An 85 mm stack of these sheets carries the alternating flux of an eight-pole servo motor, up to 200 Hz. On the common axis, the stack, coated with retaining compound for 180 C, is shrunk into an aluminium bore of 150 ±0.02, and a magnet rotor 90 across turns inside with about 0.95 T in the gap. Twelve coils are wound in place, one to a tooth, by a needle 2.5 wide, over slot insulation 0.5 thick. A moulded ring at each end of the stack locates by two pegs, 2.6 across, at radius 68.5 on a line through two opposite teeth. At 1,500 motors a year, 255,000 sheets are needed.

At 200 Hz the sheet must be thin and insulated, so it is stamped from 0.5 M400-50A that comes coated; 170 make the stack.

A bore of 92 leaves a gap of 1. Each tooth gathers a pitch of 24.1 and is 13.5 wide, so it works at 24.1 x 0.95 / 13.5 = 1.7 T, near the useful limit. The slots' floors lie 65 from the axis beside the teeth and 67.3 in the middle, which leaves a yoke of 7.8 at its thinnest. Their mouths are 3.5 wide and pass the needle with 0.5 each side.

The outside is 150.1, +0.12/0, which gives 0.08 to 0.24 of shrink in the bore at room temperature. Aluminium outgrows steel by about 150 x 0.000011 = 0.00165 per degree, so the loosest fit lets go when both are 0.08 / 0.00165 = 48 degrees warmer; from there the retaining compound carries heat and torque. The two 3 mm holes are 0.4 larger than the pegs, which takes up the moulding's scatter. Six half-round notches in the rim keep the weld seams below the shrink surface. Holes and notches lie behind teeth, where the yoke has the most iron.

The model, in FreeCAD:

```python
"""Stator lamination."""

import FreeCAD as App
import Part
from FreeCAD import Vector
from math import cos, radians, sin, tan

LAMINATION_T = 0.5
STATOR_D, STATOR_BORE, SHRINK = 150, 92, 0.1
TEETH, TOOTH_W, SLOT_TOP, SLOT_FLOOR, SLOT_MOUTH, SLOT_R = 12, 13.5, 49.5, 65, 3.5, 1
HALF_SLOT = 180 / TEETH
PEG_R = 68.5
PEG_HOLE = 3
WELD_NOTCH_R = 1.5
Z = Vector(0, 0, 1)


def polar(radius, angle):
    return radius * cos(radians(angle)), radius * sin(radians(angle))


def spun(point, angle):
    """A corner (x, y, radius) turned about the origin."""
    c, s = polar(1, angle)
    return (point[0] * c - point[1] * s, point[0] * s + point[1] * c, *point[2:])


def lean(height, angle):
    return height * tan(radians(angle))


def ring_of(radius, count, start):
    return [polar(radius, start + k * 360 / count) for k in range(count)]


def rounding(before, corner, after):
    """Start, middle and end of the arc that rounds a corner (x, y, radius)."""
    p = Vector(*corner[:2], 0)
    a = (Vector(*before[:2], 0) - p).normalize()
    b = (Vector(*after[:2], 0) - p).normalize()
    half, radius = a.getAngle(b) / 2, corner[2]
    middle = (a + b).normalize()
    return p + a * (radius / tan(half)), p + middle * (radius / sin(half) - radius), p + b * (radius / tan(half))


def outline(corners):
    """A face through corners (x, y) or, rounded, (x, y, radius)."""
    runs = [rounding(corners[k - 1], c, corners[(k + 1) % len(corners)]) if len(c) > 2 else (Vector(*c, 0),) for k, c in enumerate(corners)]
    edges = []
    for run, following in zip(runs, runs[1:] + runs[:1]):
        if len(run) > 1:
            edges.append(Part.Arc(*run).toShape())
        edges.append(Part.LineSegment(run[-1], following[0]).toShape())
    return Part.Face(Part.Wire(edges))


PEGS = ring_of(PEG_R, 2, 0)


def slot_wall(mouth):
    """One side of a slot that lies along X: from its mouth, under the tooth's tip and down the flank, to the middle of the floor."""
    flank = TOOTH_W / 2
    return [
        (SLOT_TOP, mouth / 2),
        (*slot_side(SLOT_TOP, flank), SLOT_R),
        spun((SLOT_FLOOR, -flank, SLOT_R), HALF_SLOT),
        (SLOT_FLOOR / cos(radians(HALF_SLOT)), 0, SLOT_R),
    ]


def both_sides(half):
    """A half outline that ends on the X axis, and its mirror image."""
    return half + [(c[0], -c[1], *c[2:]) for c in half[-2::-1]]


def slot_side(x, flank):
    """The point at x on the line that runs at flank from the middle of the next tooth."""
    return x, lean(x, HALF_SLOT) - flank / cos(radians(HALF_SLOT))


SLOT = both_sides([(STATOR_BORE / 2 - 2, SLOT_MOUTH / 2), *slot_wall(SLOT_MOUTH)])
WELD_NOTCHES = ring_of(STATOR_D / 2, 6, 2 * HALF_SLOT)

# The seams of the two round walls lie in a weld notch and in a slot mouth, where they are cut away
disc = Part.makeCylinder((STATOR_D + SHRINK) / 2, LAMINATION_T).rotated(Vector(), Z, 2 * HALF_SLOT)
bore = Part.makeCylinder(STATOR_BORE / 2, LAMINATION_T).rotated(Vector(), Z, HALF_SLOT)

slot = outline(SLOT).extrude(Vector(0, 0, LAMINATION_T))
slots = [slot.rotated(Vector(), Z, HALF_SLOT + k * 360 / TEETH) for k in range(TEETH)]
peg_holes = [Part.makeCylinder(PEG_HOLE / 2, LAMINATION_T, Vector(x, y, 0)) for x, y in PEGS]
notches = [Part.makeCylinder(WELD_NOTCH_R, LAMINATION_T, Vector(x, y, 0)) for x, y in WELD_NOTCHES]

lamination = disc.cut(bore).cut(slots + peg_holes + notches)

result = lamination
Part.show(result)
```
